Lower half of a tilting camera head. Datum: tilt axis, middle of the head; x forward, y left; mm.
- Upper half, joint at z = 0: screw pilots (2.2 screws) at (-19.8, 2), (22, ±10.3); 2.7 socket at (-19.8, 9), slot at (14.5, -10).
- Servo lying across, shaft to the right: case x -16.7 to 6.1, y -11.95 to 10.75, 12.2 high; ears 32.3 long, y -7.65 to -5.15. An 11.6 collar on the axis and a 5.6 gear cover at x = -6.6 leave on the right.
- Camera: 14 x 14 x 11, front at x = 28.1. Its M12 lens carries a lock ring that bears at x = 29.5.
- Left bearing: hollow 12 mm trunnion, 9.4 bore, tip at y = 11.2, but cut back to y = 12.6 at the front, where the leads cross its rim. Servo and camera leads leave through it.
- The fork's faces are at y = -14 and 13.7.
- The servo must sit without play. Side knock: 25 N.
- 10 a year.

Splitting the head at its tilt axis lets servo, camera and trunnion be laid in from above, with no bore to thread them through. Each half then prints on its outer face with its beds open upward. The material is PETG.

The shell is 27 mm wide, 0.2 mm short of the left face and 0.5 mm short of the right. Its outer walls are 1.4 mm at the thinnest, but 0.95 mm beside the sunk screw heads; under the servo 4.25 mm remains. At the mouths of the screw heads' holes the bevelled lower edge leaves a rim of only 0.25 mm, which may print ragged but carries nothing.

Servo cases vary, so the bed is 0.15 mm clear all round. Two round ribs stand 0.2 mm proud of its floor, and the closing screws crush them onto the case. The camera needs none, because its lock ring pulls it against the front wall.

Three screws pass 2.8 mm holes with sunk heads, one behind the servo and two beside the camera. Two 2.4 mm pegs align the halves, so that the half-bores for the trunnion meet as a circle. A hollow behind the camera gathers the leads on their way to the left.

The part in FreeCAD (millimetres):

```python
"""Head bottom."""

import FreeCAD as App
import Part
from FreeCAD import Vector

SLIP = 0.15  # a side, where one print is pushed into another
LEAD_IN = 0.4
RIB_D, RIB_CRUSH = 1.6, 0.05  # ribs that are crushed against the servo
SMALL = (2.2, 1.9, 2.5, 4.8)
SMALL_COARSE = (*SMALL[:2], 2.8, SMALL[3])  # ISO 273 coarse, where pegs locate the pieces
PEG_D, PEG_H = 3, 2.5
SERVO_L, SERVO_W, SERVO_UP, SERVO_DOWN, SERVO_AX = 22.8, 12.2, 6.8, 15.9, 6.1
SERVO_EARS = 32.3
SERVO_EAR_T = 2.5
SERVO_COLLAR = 11.6
SERVO_GEAR = 5.6
SERVO_GEAR_X = -6.6
SERVO_MID = SERVO_AX - SERVO_L / 2
JOURNAL_PLAY = 0.25
TRUNNION_D = 12
HEAD_REAR, HEAD_FRONT, HEAD_W, HEAD_H = -23, 29.5, 27, 21
HEAD_WALL, HEAD_EDGE, SEAM = 1.4, 0.7, 0.25
HEAD_IN = HEAD_W / 2 - HEAD_WALL
TILT_SERVO_Y = SERVO_UP + SLIP - HEAD_IN
SERVO_RIBS, LEAD_WAY = (-14.5, 3.5), 7.8
HEAD_SCREWS, HEAD_PEGS, HEAD_GRIP = [(-19.8, 2), (22, -10.3), (22, 10.3)], [(-19.8, 9), (14.5, -10)], 4
CAMERA_W, CAMERA_L = 14, 11
CAMERA_X = HEAD_FRONT - HEAD_WALL  # the lock ring draws the camera to the front wall
LENS_THREAD = 12
UP = Vector(0, 0, 1)
FORE = Vector(1, 0, 0)
LEFT = Vector(0, 1, 0)
RIGHT = Vector(0, -1, 0)


def both(size):
    return -size / 2, size / 2


def block(x, y, z):
    """A box between two values on each axis."""
    return Part.makeBox(abs(x[1] - x[0]), abs(y[1] - y[0]), abs(z[1] - z[0]), Vector(min(x), min(y), min(z)))


def rod(d, at, way, length, end=None):
    """A cylinder, or a cone to the diameter end, from a point along a direction."""
    if end:
        return Part.makeCone(d / 2, end / 2, length, at, way)
    return Part.makeCylinder(d / 2, length, at, way)


def peg(d, at, way, length):
    """A locating peg with a chamfered tip."""
    tip = rod(d, at + way * (length - LEAD_IN), way, LEAD_IN, end=d - 2 * LEAD_IN)
    return rod(d, at, way, length - LEAD_IN).fuse(tip)


def screw_hole(screw, seat, way, grip, sunk):
    """Clearance from the head's seat along way, and a counterbore behind the seat."""
    return rod(screw[2], seat, way, grip).fuse(rod(screw[3], seat, way * -1, sunk))


def crush_rib(touch, into, way, length):
    """A round rib with a lead-in at its end; it runs along way from the point touch of a part's face, and presses into that face."""
    return peg(RIB_D, touch - into * (RIB_D / 2 - RIB_CRUSH), way, length)


def head_shell(side):
    """The head's half above (1) or below (-1) its seam; origin on the tilt axis."""
    ears, base = TILT_SERVO_Y - SERVO_EAR_T, TILT_SERVO_Y + SERVO_DOWN + SLIP
    shell = block((HEAD_REAR, HEAD_FRONT), both(HEAD_W), (0, side * HEAD_H / 2))
    shell = shell.makeChamfer(HEAD_EDGE, [e for e in shell.Edges if abs(e.CenterOfMass.z) > 1e-4])
    shell = shell.makeChamfer(SEAM, [e for e in shell.Edges if abs(e.CenterOfMass.z) < 1e-4])
    # beds of the tilt servo and the camera, and the way of their leads
    servo, camera = both(SERVO_W + 2 * SLIP), both(CAMERA_W + 2 * SLIP)
    origin = Vector(0, 0, 0)
    for cutter in (
        block((SERVO_AX - SERVO_L - SLIP, SERVO_AX + SLIP), (-HEAD_IN, base), servo),
        block((SERVO_MID - SERVO_EARS / 2 - SLIP, SERVO_MID + SERVO_EARS / 2 + SLIP), (ears - SLIP, TILT_SERVO_Y + SLIP), servo),
        block((CAMERA_X - CAMERA_L - 2 * SLIP, CAMERA_X), camera, camera),
        block((SERVO_AX, CAMERA_X - CAMERA_L), (-3.4, HEAD_IN), both(10)),
        block((0, SERVO_AX), (0, HEAD_IN), both(LEAD_WAY)),
        rod(SERVO_COLLAR + 2 * SLIP, origin, RIGHT, HEAD_W),
        rod(SERVO_GEAR + 0.3, Vector(SERVO_GEAR_X, 0, 0), RIGHT, HEAD_W),
        rod(TRUNNION_D + JOURNAL_PLAY, origin, LEFT, HEAD_W),
        rod(LENS_THREAD + 0.4, Vector(CAMERA_X, 0, 0), FORE, 5),
    ):
        shell = shell.cut(cutter)
    shell = shell.removeSplitter()
    for x in SERVO_RIBS:  # the shells' screws crush them onto the servo's case
        touch = Vector(x, -HEAD_IN, side * SERVO_W / 2)
        shell = shell.fuse(crush_rib(touch, Vector(0, 0, -side), LEFT, base + HEAD_IN - 1))
    return shell.removeSplitter()


bottom = head_shell(-1)
for x, y in HEAD_SCREWS:
    bottom = bottom.cut(screw_hole((*SMALL_COARSE[:3], 4.5), Vector(x, y, -HEAD_GRIP), UP, HEAD_GRIP, HEAD_H))
for x, y in HEAD_PEGS:
    bottom = bottom.fuse(peg(PEG_D - 0.6, Vector(x, y, 0), UP, PEG_H))

result = bottom.removeSplitter()
Part.show(result)
```
